- Ties together the free ends of 36 blades on a blower wheel, at the side where the air enters. A disc drives their other ends.
- Datum: the wheel's axis. The blades cover radii from 69 to 85 mm. Their middles stand on a circle of 156 mm, and each is turned 24° from the radius.
- Every blade ends in a tab 5 mm wide and 0.76 mm thick, which stands 4.1 mm beyond the blade and can be bent over.
- A fixed inlet throat, 130 mm outside at its tip, reaches into the wheel's eye and must not touch. It flares toward the incoming air, and is 131.4 mm outside where it passes the outer face of this part.
- Speed is 2800 rpm (293 rad/s). A blade weighs 7 g, and half of that hangs on this part.
- The wheel is balanced once complete.
- Air of 10 to 35 °C, coarsely filtered; an H14 filter follows.
- The yearly number is 800.

Without a ring, each blade would be a thin strip held at one end, and would bend outward at speed. A flat ring 170 mm outside and 136 mm inside covers the blade ends. Its eye clears the flare of the fixed throat by (136 - 131.4) / 2 = 2.3 mm all round, measured along the radius.

Each blade gets a slot of 5.3 x 1.06 mm, set at the blade's own 24°. The 0.3 mm of play lets 36 tabs enter together, and they are then folded flat on the ring.

Sheet of 0.91 mm is strong enough. Ring and half the blades weigh 0.057 + 0.126 = 0.18 kg. The pull round the ring is 0.18 x 293² x 0.077 / 2π = about 190 N. At a slot some 10.7 mm² remain, so the stress is 18 MPa.

The laser cuts outline and slots in one setting, which keeps the blades evenly spaced for balancing. Galvanised steel suits the place before the H14 filter.

CAD program (CadQuery, mm):

```python
"""Wheel ring."""

import cadquery as cq

THIN = 0.76
SKIN = 0.91
SHEET = 1.21
WHEEL_R = 85
WHEEL_EYE_R = 68
BLADES = 36
BLADE_PCD = 156
BLADE_SET = 24
TAB_W = 5
TAB_PLAY = 0.3
STANDING = (True, True, False)


def ring(outside, bore, height):
    return cq.Workplane("XY").circle(outside / 2).circle(bore / 2).extrude(height)


def slots_for_blades():
    slot = (
        cq.Workplane("XY")
        .box(TAB_W + TAB_PLAY, THIN + TAB_PLAY, SHEET, centered=STANDING)
        .translate((0, THIN / 2, 0))
        .rotate((0, 0, 0), (0, 0, 1), BLADE_SET)
        .val()
    )
    return (
        cq.Workplane("XY")
        .polarArray(BLADE_PCD / 2, 0, 360, BLADES)
        .eachpoint(lambda spot: slot.moved(spot), combine=True)
    )


rim = ring(2 * WHEEL_R, 2 * WHEEL_EYE_R, SKIN).cut(slots_for_blades())

result = rim
```
